The fish tank is filled and emptied through a round collar of 4.76 mm sheet, 1,200 mm outside. Its upper end is a bare edge that would lose its shape and cut hands and fish. Please design what finishes it.

Datum: collar axis and its flat upper end. Water and fish slide out over this edge when the tank tips, so nothing may stand inside the collar's bore of 1,190.5 mm. Staff rest a full net on the edge, 100 kg at one spot. Sixteen brackets, evenly spaced on the outside of the collar, can support an overhang from below; they reach out 62 mm. The whole thing is wet, and painted after welding. One to each tank, 20 tanks a year.

A flat ring welded on the collar's end stiffens it where it is weakest, and all of its width can go outward. The bore is the collar's own, 1,190.5 mm, so the fish meet no step.

The ring is 65 mm wider than the collar all round, 1,330 mm outside, which covers the brackets with 3 mm left for their end welds. In 6.35 mm S235, 1 kN at the outer edge gives 65 N·m at the collar. Spread over only 100 mm of ring that is about 97 MPa, even between two brackets.

It is laser-cut in one piece, as a ring made of segments would put weld seams across the pouring edge. Every edge but the lower inner one, which is welded to the collar, gets a 0.5 mm chamfer: for the paint, and for hands and fish.

The part in CadQuery (millimetres):

```python
"""Rim."""

import cadquery as cq

T5 = 4.76
T6 = 6.35
TANK_W = 1200
TANK_X = TANK_W / 2
RIM_W = 65
EDGE_BREAK = 0.5  # ground on the cut edges that lie open to the hand, before painting

IN_X = TANK_X - T5

rim = (
    cq.Workplane("XY")
    .circle(TANK_X + RIM_W)
    .circle(IN_X)
    .extrude(T6)
    .faces(">Z")
    .edges()
    .chamfer(EDGE_BREAK)
    .faces("<Z")
    .edges(cq.selectors.RadiusNthSelector(-1))
    .chamfer(EDGE_BREAK)
)

result = rim
```
